Each side of a pool cleaner is driven by one of these, on a gearmotor's 8 mm stainless shaft with a flat that leaves 7 mm. It turns both ways at 120 rpm, and current limiting holds the torque to 1.65 N m. It meshes with two acetal gears of 26 teeth, 38 mm away, and on one side also with one of 16 teeth, 28 mm away; all are module 2, 20°, 8 mm wide. From the teeth's inner face, the shaft's flat runs 8 mm outward and 15 inward. A plastic bearing of 14.4 mm bore lies from 0.5 to 6 mm inward and widens beyond. A keeper stands 8.3 mm outward. It all runs in chlorinated water with sand. Yearly need: 40,000.

The centre distances call for 12 teeth. The hard point is the flat: only half of its 5.3 mm width pushes at a time, and 1.65 N m over 22 mm of length peaks at roughly 32 MPa. A wet plastic bore would creep loose under that with every reversal. I use sintered 316L. At 40,000 a year, pressing gives teeth and flat in one stroke, where cutting would take a machine cycle for each.

A 14 mm hub runs 14 mm inward from the teeth. It lengthens the grip on the flat and turns in the bearing, so the gear load doesn't hang on the motor's shaft alone. The bore clears the shaft by 0.04 mm a side and opens at the hub's end to lead it on. The gear just slides on, and the keeper holds it.

If one tooth takes all of the torque, 137 N bends it to about 35 MPa. The shape has no undercuts along the axis, so it leaves the die straight.

CAD program (build123d, mm):

```python
"""Pinion. Solid, with the shaft's flat all through; it slides on, and the keeper holds it there."""

import math
from build123d import *

ALONG_Z = Plane.XY
ADD = Mode.ADD
CUT = Mode.SUBTRACT
module = 2
gear_wide = 8
pinion_teeth = 12
pinion_hub_d, pinion_hub = 14, 14
shaft_d = 8
shaft_flat = 3


def polar(radius, degrees, centre=(0, 0)):
    return (centre[0] + radius * math.cos(math.radians(degrees)), centre[1] + radius * math.sin(math.radians(degrees)))


def cornered(corners, grow=0):
    """A polygon (u, v, corner radius), grown outward."""
    points = [Vector(c[0], c[1]) for c in corners]
    if sum(a.cross(b).Z for a, b in zip(points, points[1:] + points[:1])) < 0:
        return cornered(corners[::-1], grow)
    ends, edges = [], []
    for k, point in enumerate(points):
        a, b = (point - points[k - 1]).normalized(), (points[(k + 1) % len(points)] - point).normalized()
        point += Vector(a.Y + b.Y, -a.X - b.X) * (grow / (1 + a.dot(b)))
        turn = math.atan2(a.cross(b).Z, a.dot(b))
        radius = max(corners[k][2] + grow * math.copysign(1, turn), 0.2) if len(corners[k]) > 2 and corners[k][2] else 0
        reach = radius * math.tan(abs(turn) / 2)
        ends.append((point - a * reach, point + (b - a).normalized() * (radius / math.cos(turn / 2) - radius) if radius else None, point + b * reach))
    for k, (start, middle, end) in enumerate(ends):
        edges.append(Edge.make_line(ends[k - 1][2], start))
        if middle is not None:
            edges.append(Edge.make_three_point_arc(start, middle, end))
    return Face(Wire(edges))


def closed_by(edge, *corners):
    """The face between an open curve and straight lines through corners."""
    way = [edge @ 1, *(Vector(*c) for c in corners), edge @ 0]
    return Face(Wire([edge, *(Edge.make_line(a, b) for a, b in zip(way, way[1:]))]))


def spur(teeth):
    """Involute teeth of 20 degrees with round roots, thinned for backlash; one tooth points along x."""
    pitch = module * teeth / 2
    base, root, tip = pitch * math.cos(math.radians(20)), pitch - 1.25 * module, pitch + 0.95 * module
    roll = lambda r: math.tan(math.acos(base / r)) - math.acos(base / r)
    half = lambda r: math.degrees((math.pi * module / 2 - 0.2) / 2 / pitch + roll(pitch) - roll(max(r, base)))
    foot, low, edges = root + 0.7, max(base, root + 1.1), []
    for k in range(teeth):
        at = lambda r, way, k=k: polar(r, 360 * k / teeth + way * half(r))
        edges += [Edge.make_line(at(foot, -1), at(low, -1)), Edge.make_three_point_arc(at(low, -1), at((low + tip) / 2, -1), at(tip, -1)), Edge.make_line(at(tip, -1), at(tip, 1)),
                  Edge.make_three_point_arc(at(tip, 1), at((low + tip) / 2, 1), at(low, 1)), Edge.make_line(at(low, 1), at(foot, 1)),
                  Edge.make_three_point_arc(at(foot, 1), polar(root, 360 * (k + 0.5) / teeth), at(foot, -1, k + 1))]
    return Face(Wire(edges))


def flatted(d, grow=0):
    """The section of a motor shaft with its flat."""
    radius, flat = d / 2 + grow, shaft_flat + grow
    reach = math.sqrt(radius ** 2 - flat ** 2)
    return closed_by(Edge.make_three_point_arc((flat, reach), (-radius, 0), (flat, -reach)))


def turned(profile, mode=ADD):
    """A revolve about z of (r, z, corner radius)."""
    return revolve(Plane.XZ * cornered(profile), Axis.Z, mode=mode)


def shaft_hole(d, *levels):
    """A hole for a motor shaft; at each level (z, grow) it opens by so much a side."""
    return loft([ALONG_Z.offset(z) * flatted(d, grow) for z, grow in levels], ruled=True, mode=CUT)


with BuildPart() as gear:
    extrude(spur(pinion_teeth), gear_wide, dir=(0, 0, 1))
    turned([(0, 0), (pinion_hub_d / 2 + 0.3, 0), (pinion_hub_d / 2, -0.3), (pinion_hub_d / 2, 0.4 - pinion_hub), (pinion_hub_d / 2 - 0.2, 0.4 - pinion_hub), (pinion_hub_d / 2 - 0.6, -pinion_hub), (0, -pinion_hub)])
    shaft_hole(shaft_d, (-pinion_hub, 0.45), (0.4 - pinion_hub, 0.04), (gear_wide, 0.04))

result = gear.part
```
